Treated air leaves a UV-C chamber through its roof and must reach slots in the rear wall of a tower. Datum: the roof's upper face and the tower's axis; the rear is +y.

- Roof opening: 136 mm wide, y −38 to 45. A baffle stands across it at y 40, 24 mm high, and must not be blocked.
- Behind y 97 the roof is 160 mm wide. It reaches y 148.5, where its edge is bent down and presses into the foam's lower leg.
- Slots: behind a foam frame with an opening of 148 × 47 mm, centred 29 mm high. The foam is at least 13 mm wide and 5 mm thick, on a wall whose inner face is at y 151.
- Screw heads, 7.6 mm across, stand at (±109, ±38) and (±52.5, ±52.5).
- Flow: 45 m³/h among people, 85 m³/h at full speed in an empty room.
- Stray UV-C gets past the baffle, mostly by reflection. As little as possible may reach the slots.
- The wall is lifted off for service; the duct stays on the roof.
- 200 a year.

The duct is a hood over the roof opening, closed in front and open at the rear. The roof is its floor, so one bent sheet is enough: 1.5 mm 5052 aluminium, laser-cut.

It is 160 mm wide and 58 mm high, so its rear edges land in the middle of the foam at the sides and on the upper leg. Over the baffle 32.5 mm stays free. At 12.5 L/s through 157 × 32.5 mm the air moves at 2.4 m/s, and at the full 23.6 L/s at 4.6 m/s. Even then its velocity pressure is only 13 Pa.

The front wall stands at y −72, clear of the inner screw heads, and its corners are closed to keep air and light in. Bend reliefs, up to about 5 mm wide, and 0.5 mm seams remain; black silicone must close the reliefs once the duct is riveted. The open end reaches y 147.8. It presses the foam to about 3.3 mm, and the wall can still come away freely.

A foot on each side, 112 mm long, is held by two rivets at x ±90. It ends at x ±97, clear of the screw heads. The duct is powder-coated black, since bare aluminium would pass the stray light on. Its floor still does: the roof and the baffle are bare. The roof's upper face under the duct and both sides of the baffle must be coated black too.

CAD program (build123d, mm):

```python
"""Outlet duct. Leads the air from the roof to the slots in the tower's rear wall."""

from build123d import *

SHEET = 1.5  # aluminium
BEND_R = 2  # inside radius on the brake
RIVET_HOLE = 3.3
DUCT_W, DUCT_H, DUCT_Y, DUCT_RIVETS, DUCT_SEAM = 160, 58, (-72, 147.8), (90, 44), 0.5
LOW = (Align.CENTER, Align.CENTER, Align.MIN)
SIDES = (1, -1)


def four(x, y, z=0):
    return [(i * x, j * y, z) for i in SIDES for j in SIDES]


def folded(plane, points, t=SHEET, r=BEND_R):
    """The section of a bent sheet whose middle runs through the points."""
    p = [Vector(*q) for q in points]
    normals = [Vector(0, 0, 1).cross(b - a).normalized() for a, b in zip(p, p[1:])]
    mitres = [normals[0], *((a + b) / (1 + a.dot(b)) for a, b in zip(normals, normals[1:])), normals[-1]]
    left, right = ([q + m * way * t / 2 for q, m in zip(p, mitres)] for way in SIDES)
    with BuildSketch() as section:
        with BuildLine():
            Polyline(*right, *left[::-1], close=True)
        make_face()
        for k in range(1, len(p) - 1):
            inner, outer = (left, right) if normals[k - 1].cross(normals[k]).Z > 0 else (right, left)
            fillet(section.vertices().sort_by_distance(outer[k])[0], r + t)
            fillet(section.vertices().sort_by_distance(inner[k])[0], r)
    return plane * section.face()


wall, top, heel = DUCT_W / 2 - SHEET / 2, DUCT_H - SHEET / 2, BEND_R + SHEET
(front, rear), foot, cheek = DUCT_Y, DUCT_RIVETS[1] + 12, DUCT_H - heel - 1 - DUCT_SEAM
with BuildPart() as duct:
    extrude(folded(Plane.XZ.offset(-front - heel - 1), [(-wall, DUCT_SEAM), (-wall, top), (wall, top), (wall, DUCT_SEAM)]), rear - front - heel - 1, dir=(0, 1, 0))
    extrude(folded(Plane.YZ, [(front + heel + 1, top), (front + SHEET / 2, top), (front + SHEET / 2, DUCT_SEAM)]), wall - heel - 1, both=True)
    with Locations((0, front + SHEET / 2, DUCT_SEAM)):  # closed corners
        Box(DUCT_W, SHEET, cheek, align=LOW)
    with Locations(*[(side * wall, front + SHEET + DUCT_SEAM, DUCT_SEAM) for side in SIDES]):
        Box(SHEET, heel, cheek, align=(Align.CENTER, Align.MIN, Align.MIN))
    Box(DUCT_W, 2 * foot + 4, heel + 1, align=LOW, mode=Mode.SUBTRACT)  # a foot on each side, between reliefs
    for side in SIDES:
        extrude(folded(Plane.XZ, [(side * wall, heel + 1), (side * wall, SHEET / 2), (side * (DUCT_RIVETS[0] + 7), SHEET / 2)]), foot, both=True)
    with Locations(*four(*DUCT_RIVETS)):
        Cylinder(RIVET_HOLE / 2, SHEET, align=LOW, mode=Mode.SUBTRACT)

result = duct.part
```
